A round mirror under a microscope's stage is aimed by hand in two directions and must stay as set. This part carries it. The mirror's ring is 38 mm in diameter and 6.5 mm thick, and has two 2 mm pins, opposite each other, that stand 1 mm out of its rim. The ring must be able to turn right over about them.

The mirror's centre lies 24 mm in front of a vertical face on the arm. There the part turns about a 4 mm stem, square to the face and in line with the mirror's centre, under a spring washer; the stem's head stands up to 3.2 mm off the face. The mirror weighs about 13 g. Rooms are humid, and 20,000 a year are wanted.

Friction has to hold the mirror, and a springy fork supplies it without further pieces. It is a U of stainless spring steel 301, 0.8 mm thick, stamped and bent from strip. The arms stand 38 mm apart when fitted but are bent 5° further inward, so they pinch the ring's rim. How firmly is to be tested.

The base lies flat on the arm, with a 4.15 mm hole for the stem, and is 10 mm wide there. The arms narrow to rounded 6 mm tips around 2.15 mm holes for the pins.

The ring sweeps a radius of 19.3 mm as it turns over. That leaves 1.5 mm to the stem's head, and the corners, bent to a 14 mm inside radius, stay clear as well. The large radius also suits the hard steel. Because the arms are springy, they can be eased apart to take the mirror in. Stainless needs no finish beyond tumbling.

The model, in FreeCAD:

```python
"""Mirror fork. Its origin is the mirror's middle; its arms are drawn as they sit, but are bent 5 degrees further inward, and pinch the ring."""

import FreeCAD as App
import Part
from FreeCAD import Vector

TAIL_X = -24
SHEET = 0.8
STEM_D = 4
MIRROR_D = 38
MIRROR_PIN_D = 2
FORK_R = 14
FORK_W = 10
FORK_TIP_W = 6


def bent_block(x, width, radius):
    """A block from x to past the tips, its two corners at the tail rounded."""
    block = Part.makeBox(tip + 1 - x, width, FORK_W, Vector(x, -width / 2, -FORK_W / 2))
    corners = [
        e for e in block.Edges
        if e.BoundBox.XMax < x + 0.1 and e.BoundBox.ZLength > FORK_W / 2
    ]
    return block.makeFillet(radius, corners)


tip = FORK_TIP_W / 2
fork = bent_block(TAIL_X, MIRROR_D + 2 * SHEET, FORK_R + SHEET).cut(
    bent_block(TAIL_X + SHEET, MIRROR_D, FORK_R)
)

# The arms taper to round tips.
sides = Part.makePolygon([
    Vector(0, -MIRROR_D, tip),
    Vector(TAIL_X + SHEET, -MIRROR_D, FORK_W / 2),
    Vector(TAIL_X, -MIRROR_D, FORK_W / 2),
    Vector(TAIL_X, -MIRROR_D, -FORK_W / 2),
    Vector(TAIL_X + SHEET, -MIRROR_D, -FORK_W / 2),
    Vector(0, -MIRROR_D, -tip),
])
end = Part.Arc(
    Vector(0, -MIRROR_D, -tip), Vector(tip, -MIRROR_D, 0), Vector(0, -MIRROR_D, tip)
).toShape()
outline = Part.Face(Part.Wire(sides.Edges + [end])).extrude(Vector(0, 2 * MIRROR_D, 0))
fork = fork.common(outline)

# Holes for the stem and the mirror's pins.
for axis, d in ((Vector(1, 0, 0), STEM_D), (Vector(0, 1, 0), MIRROR_PIN_D)):
    fork = fork.cut(Part.makeCylinder((d + 0.15) / 2, 2 * MIRROR_D, axis * -MIRROR_D, axis))

result = fork
Part.show(result)
```
